The cap closes a grill's gas valve, guides its stem and sets where the knob can turn. 100,000 a year.

Datum: the control panel's back on the stem's axis; plus is toward the knob.
- Valve body: front face at -4, chamber 18 mm across and 5 mm deep, M3 threads 12.5 mm above and below the axis.
- Plug: neck 12 mm across, ending at -1.
- Stem: 7.94 mm, through the cap.
- Stem pin: 3 mm thick, reaching 8.5 mm from the axis, upward at off. A spring pushes it forward with 10 to 21 N.
- At off the pin's centre rests at -3 and the knob is locked. Pushed in 3 mm, the knob turns 250 degrees anticlockwise and stops.
- The knob's bezel is held through the panel by M4 screws 22 mm left and right. The panel's hole is 32 mm.
- Stops bear 3 N·m at the knob.

Lock, stops, guide and mounting ears fit in one piece if it is cast. At this volume that means zinc die casting, with only the two M4 threads cut afterwards.

A notch 3.4 mm wide and 2.5 mm deep holds the pin at off. A 3 mm push brings the pin 0.5 mm clear of the cap's face, so it can turn.

A curved shoulder reaches 3.5 mm into the chamber and fills about 82 degrees. Its two ends stop the pin just past off and at 250 degrees. At 250 degrees the pin bears on the shoulder's inner edge, about 6 mm from the axis, so 3 N·m makes 500 N; over the shoulder's 29 mm² root that is 17 MPa, little for zinc. 

A neck runs 5 mm forward through the panel and lengthens the stem's guide. Walls have draft for the die; the shoulder's two ends have 1 degree. At off, an end that only just cleared the pin would overhang the notch by 0.18 mm at its inner corner, and the die could not draw the part. So that end stands flush with the notch's side, 1.7 mm from the notch's middle. The knob can then turn about 1.6 degrees past off, with the gas still shut. There the pin bears at its tip, 8.5 mm from the axis, where 3 N·m makes only 350 N. When the knob is let go, the end and the notch's side guide the pin back into the notch as one wall.

The part in OpenSCAD (millimetres):

```openscad
// Valve cap.

$fn = 96;

BODY_D = 22;
BODY_FRONT = -4;
CHAMBER_D = 18;
NECK_D = 12;
STEM_D = 8;
PIN_D = 3;
PIN_Z = -3;
LOW = 250;
CAP_BOLT = 12.5;
EAR_BOLT = 22;

PLUG_TOP = -1;

neck = NECK_D / 2 + 0.2;
chamber = CHAMBER_D / 2 - 0.1;
roof = PLUG_TOP + 0.4;
pin_half = asin((PIN_D / 2 + 0.02) / neck);
notch_wide = PIN_D + 0.4;

eps = 0.01;

// Cutters for holes through the flange at these places.
module pierce(d, places) {
    for (place = places)
        translate(place)
            cylinder(d = d, h = 2 * (4 + eps), center = true);
}

// Revolves an outline of [radius, z] about Z.
module turned(outline) {
    rotate_extrude()
        polygon(outline);
}

// Cutter for an end of the shoulder; its face passes through the axis and leans 1 degree for the die.
module end_cutter(way) {
    translate([0, 0, BODY_FRONT])
        rotate([0, -way, 0])
            translate([-way * CHAMBER_D, 0, 0])
                cube([2 * CHAMBER_D, 2 * CHAMBER_D, 10], center = true);
}

// A disc of the flange, with 2 degrees of draft.
module flange_disc(r) {
    translate([0, 0, BODY_FRONT])
        cylinder(h = -BODY_FRONT, r1 = r + BODY_FRONT * tan(2), r2 = r);
}

// the flange narrows towards the valve body
module flange() {
    flange_disc(BODY_D / 2 + 1);
    hull()
        for (x = [-EAR_BOLT, EAR_BOLT])
            translate([x, 0, 0])
                flange_disc(5);
    hull()
        for (y = [-CAP_BOLT, CAP_BOLT])
            translate([0, y, 0])
                flange_disc(4.5);
}

// the shoulder that ends the pin's travel
module shoulder() {
    difference() {
        turned([
            [neck, BODY_FRONT + eps],
            [chamber, BODY_FRONT + eps],
            [chamber, BODY_FRONT],
            [chamber - 0.1, BODY_FRONT - 3.5],
            [neck + 0.1, BODY_FRONT - 3.5],
            [neck, BODY_FRONT],
        ]);
        // at off it ends flush with the notch's side, so that the die can draw
        translate([notch_wide / 2, 0, 0])
            end_cutter(1);
        rotate([0, 0, LOW + pin_half])
            end_cutter(-1);
    }
}

module bore() {
    turned([
        [0, BODY_FRONT - eps],
        [neck, BODY_FRONT - eps],
        [neck, BODY_FRONT],
        [neck - 0.1, roof],
        [STEM_D / 2 + 0.1, roof],
        [STEM_D / 2 + 0.1, 0],
        [STEM_D / 2 + 0.25, 5],
        [STEM_D / 2 + 0.25, 5 + eps],
        [0, 5 + eps],
    ]);
}

// the notch that locks it at off
module notch() {
    top = PIN_Z + PIN_D / 2;
    draft = (top - BODY_FRONT) * tan(2);

    translate([0, CHAMBER_D / 4, 0])
        hull() {
            translate([0, 0, BODY_FRONT - eps])
                linear_extrude(eps)
                    square([notch_wide, CHAMBER_D / 2], center = true);
            translate([0, 0, top - eps])
                linear_extrude(eps)
                    square([notch_wide - 2 * draft, CHAMBER_D / 2 - 2 * draft], center = true);
        }
}

difference() {
    union() {
        flange();
        turned([
            [0, -eps], [9.3, -eps], [9.3, 0], [9.1, 2],
            [6.5, 2], [6.3, 5], [0, 5],
        ]);
        shoulder();
    }
    bore();
    notch();

    for (y = [-CAP_BOLT, CAP_BOLT])
        translate([0, y, BODY_FRONT - eps])
            cylinder(h = -BODY_FRONT + 2 * eps, r1 = 1.85, r2 = 1.7);

    pierce(4, [for (way = [-1, 1]) [way * EAR_BOLT, 0, 0]]);
}
```
